- The same cover closes both sides of a robot's upper arm at the elbow: belt drive under the right one, harness under the left. 2,000 a year.
- Origin: elbow axis on the arm's milled face, y up, mm.
- Joint outline: the band round R58 at (0, 0), R46 at (0, -115) and R35 at (±14, -124). A gasket takes 0.5.
- M4 threads in the arm, at least 7 deep: (0, 48), (±45, -51), (±37, -127).
- Inside: pulleys of R24 at (0, 0) and R21 at (0, -127). The highest screw heads stand 17.3 above the face, within 17 of the axis.
- Users fix cable posts here with M4 screws; a cable may pull 50 N, 30 above the cover.
- IP40, indoors; comes off for service.

Threads for posts need local thickness, which a thin sheet cover lacks. So the cover is sand cast in A356 over a core with walls from 3.5, then milled from both sides, deburred and painted.

The top is crowned, 120 radius across and 850 along, and highest at y -90. At the elbow's screw heads the ceiling still leaves about 3. The sides have 5° draft.

Five bosses, each tied to the wall, carry the fixing screws. Their heads sit in counterbores, 13.5 above the rim. An M4 × 20 then reaches 20 - 14 = 6 into the arm, or 1.5 diameters.

Three raised pads carry two M4 threads each for users. These go through the cover, so unused ones are closed with set screws. The shape is symmetrical about its long axis, and one pattern serves both sides.

The part in CadQuery (millimetres):

```python
"""Arm cover. The rim is z = 0, a gasket's 0.5 above the arm's milled face; z points away from the arm."""

import math
import cadquery as cq

STOCK = 2
COVER_WALL = 3.5
GASKET = 0.5
PITCH = {3: 0.5, 4: 0.7, 5: 0.8, 6: 1, 8: 1.25, 12: 1, 16: 1.5}  # M12 and M16 are fine
CLEARANCE = {3: 3.4, 4: 4.5, 5: 5.5, 8: 9}
FORK_OUT = 63
TINE = [(0, 0, 58), (-14, -124, 35), (0, -115, 46), (14, -124, 35)]
ARM_COVER_HEIGHT, ARM_COVER_PEAK, ARM_COVER_CROWN, ARM_COVER_SWEEP, ARM_COVER_EDGE, ARM_COVER_SEAT = 30.5, -90, 120, 850, 6, 77
ARM_COVER_HOLES = [(0, 48), (-45, -51), (45, -51), (-37, -127), (37, -127)]
ARM_COVER_PADS = [((0, 26), 30, 0, 23.5), ((-38, -94), 28, 90, 27), ((38, -94), 28, 90, 27)]  # middle, hole spacing, turn, height
PAD_WIDTH = 9


def polar(r, angle):
    return cq.Vector(r * math.cos(math.radians(angle)), r * math.sin(math.radians(angle)))


def rounded(size, middle=(0, 0)):
    """A rectangle (width, height, corner radius)."""
    return cq.Sketch().push([middle]).rect(size[0], size[1]).reset().vertices().fillet(size[2])


def hull(discs, grow, z):
    """The outline that a band takes round discs (x, y, radius), listed anticlockwise."""
    discs = [(cq.Vector(x, y), r + grow) for x, y, r in discs]
    pairs = list(zip(discs, discs[1:] + discs[:1]))
    leaves = [math.degrees(math.atan2((b - a).y, (b - a).x) - math.acos((r - s) / (b - a).Length)) for (a, r), (b, s) in pairs]
    first = discs[0][0] + polar(discs[0][1], leaves[-1])
    outline = cq.Workplane("XY", origin=(0, 0, z)).moveTo(first.x, first.y)
    for k, ((a, r), (b, s)) in enumerate(pairs):
        sweep = (leaves[k] - leaves[k - 1]) % 360
        end = b + polar(s, leaves[k])
        outline = outline.threePointArc(
            a + polar(r, leaves[k - 1] + sweep / 2), a + polar(r, leaves[k])
        ).lineTo(end.x, end.y)
    return outline.close()


def arm_cover_crown(drop=0):
    """Curved tightly across the cover and gently along it."""
    sections = []
    for y in (-170, -50, 70):
        peak = ARM_COVER_HEIGHT - drop - (y - ARM_COVER_PEAK) ** 2 / (2 * ARM_COVER_SWEEP)
        edge = peak - ARM_COVER_CROWN + math.sqrt(ARM_COVER_CROWN ** 2 - 64 ** 2)
        sections.append(
            cq.Workplane("XZ", origin=(0, y, 0))
            .moveTo(64, edge)
            .threePointArc((0, peak), (-64, edge))
            .lineTo(-64, -20)
            .lineTo(64, -20)
            .close()
            .val()
        )
    return cq.Workplane(obj=cq.Solid.makeLoft(sections))


def lid(grow, edge, crown, start=-STOCK):
    """A drafted lid, topped by a crown, with its edge rounded."""
    return (
        hull(TINE, grow, start)
        .extrude(ARM_COVER_HEIGHT - start + 2, taper=5)
        .intersect(crown)
        .edges()
        .filter(lambda e: e.BoundingBox().zmin > start + 1)
        .fillet(edge)
    )


def pad_holes(middle, spacing, turn):
    return [(cq.Vector(*middle) + polar(s * spacing / 2, turn)).toTuple()[:2] for s in (-1, 1)]


def tap(d, depth):
    """A tapped hole's tool, with its mouth at the origin."""
    core, drilled = round(d - PITCH[d], 1), depth + 2 * PITCH[d]
    return (
        cq.Workplane("XZ")
        .polyline([
            (0, -drilled - core / 2 * math.tan(math.radians(20))),
            (core / 2, -drilled),
            (core / 2, -depth),
            (d / 2, -depth),
            (d / 2, 0),
            (0, 0),
        ])
        .close()
        .revolve(360, (0, 0, 0), (0, 1, 0))
    )


body = lid(-0.4, ARM_COVER_EDGE, arm_cover_crown())
for middle, spacing, turn, height in ARM_COVER_PADS:
    pad = (
        cq.Workplane("XY")
        .placeSketch(rounded((spacing + PAD_WIDTH + 1, PAD_WIDTH + 1, 4.9)))
        .extrude(9, taper=4)
        .rotate((0, 0, 0), (0, 0, 1), turn)
        .translate((*middle, height - 9))
    )
    body = body.union(pad)

room = lid(-0.3 - COVER_WALL, ARM_COVER_EDGE - COVER_WALL, arm_cover_crown(COVER_WALL + 0.5), start=-STOCK - 1)
for (u, v), outward in zip(ARM_COVER_HOLES, (90, 180, 0, 180, 0)):  # bosses, each tied to the wall
    boss = (
        cq.Workplane(cq.Plane(origin=(u, v, 40), xDir=polar(1, outward), normal=(0, 0, -1)))
        .placeSketch(rounded((26, 16, 7.9), middle=(5, 0)))
        .extrude(44, taper=2)
    )
    room = room.cut(boss)
for middle, spacing, turn, height in ARM_COVER_PADS:
    start, end = height - 7.5, 40
    for x, y in pad_holes(middle, spacing, turn):
        room = room.cut(cq.Workplane(obj=cq.Solid.makeCone(
            5, 5 + (end - start) / 30, end - start, cq.Vector(x, y, start), cq.Vector(0, 0, 1)
        )))

cover = body.cut(room)

# rim
cover = cover.cut(cq.Workplane("XY", origin=(0, 0, -20)).box(1200, 1200, 20, centered=(True, True, False)))

# cover screws and their seats
seat = ARM_COVER_SEAT - FORK_OUT - GASKET
cover = (
    cover.copyWorkplane(cq.Workplane("XY", origin=(0, 0, seat + 14)))
    .pushPoints(ARM_COVER_HOLES)
    .cboreHole(CLEARANCE[4], 8, 14)
)

# accessory holes
for middle, spacing, turn, height in ARM_COVER_PADS:
    for x, y in pad_holes(middle, spacing, turn):
        cover = cover.cut(tap(4, 9.5).translate((x, y, height)))

result = cover
```
